A cable harness runs through the hollow input shaft of a robot's reducer, and that shaft spins at up to 2,800 rpm. Design the piece that keeps the two apart. The datum is the reducer's rear cover. The shaft has a 26 mm bore and ends 82.6 mm in front of the cover on two joints and 76.6 mm on a third; one piece should serve all three. On the cover are two M3 threads on a 40 mm circle, inside a raised rim of 50 mm bore and 1.5 mm height. The harness is 7 mm thick, but its plugs need an 18 mm way through. It lies greased and twists slowly as the joint turns. With three in each robot, that makes 4,500 a year.

Acetal slides well against moving cores, and at 4,500 a year the piece is worth a mould. It is a thin tube on a flange. The tube is 85.6 mm long, so it stands 3 mm beyond the longest shaft and the harness never touches a spinning edge.

The wall is 1.6 mm. Outside, the tube starts at 25 mm, 0.5 mm clear of the shaft all round if it is dead centre, and tapers by 0.5° a side to leave the mould. The gap therefore grows toward the free end, where the tube could sway. The narrowest bore is 20.3 mm, enough for the plugs, and the mouth is flared by 0.5 mm. The flange is 49.5 mm across and 2 mm thick, drops inside the rim and takes two M3 screws. Two flats, 47 mm apart, leave room for the gate's stub beside the rim.

The gap at the root allows for a tube that sits off centre. The flange has 0.25 mm of play to each side in the rim and the screws 0.2 mm in their holes. A tube of 25.6 mm would be only 0.2 mm clear, which that play uses up, and it could rub on the shaft's bore, which runs at 3.8 m/s. At 25 mm, at least 0.25 mm stays clear.

The model, in CadQuery:

```python
"""Long sleeve."""

import math
import cadquery as cq

SCREW_CLEAR = 3.4  # M3
LONG, BORE, TIP = 42, 26, 40.6  # of the size 25 reducer
SLEEVE_WALL, SLEEVE_FLANGE, SLEEVE_FLANGE_D, SLEEVE_CIRCLE, SLEEVE_DRAFT, SLEEVE_PROUD = 1.6, 2, 49.5, 40, 0.5, 3
SLEEVE_FLATS = 47  # across two flats on the flange; the gate's vestige stands on one, clear of the reducer's rim

# Half section of a cable sleeve: a flange, and a tube that tapers by its draft.
long = LONG + TIP + SLEEVE_PROUD
root, taper = BORE / 2 - 0.5, long * math.tan(math.radians(SLEEVE_DRAFT))  # 0.5 clear of the shaft, as the flange can sit up to 0.25 off centre
sleeve_section = [
    (root - SLEEVE_WALL + 0.5, -SLEEVE_FLANGE),
    (SLEEVE_FLANGE_D / 2, -SLEEVE_FLANGE),
    (SLEEVE_FLANGE_D / 2 - 0.05, 0),
    (root, 0),
    (root - taper, long),
    (root - taper - SLEEVE_WALL, long),
    (root - SLEEVE_WALL, 0.5 - SLEEVE_FLANGE),
]

sleeve_flats = cq.Workplane("XY").box(SLEEVE_FLATS, 2 * SLEEVE_FLANGE_D, 3 * long)

# It keeps the cables off the spinning input shaft, and stands proud of the shaft's front end.
result = (
    cq.Workplane("XZ")
    .polyline(sleeve_section)
    .close()
    .revolve(360, (0, 0, 0), (0, 1, 0))
    .intersect(sleeve_flats)
    .faces("<Z")
    .workplane(origin=(0, 0, 0))
    .polarArray(SLEEVE_CIRCLE / 2, 90, 360, 2)
    .hole(SCREW_CLEAR)
)
```
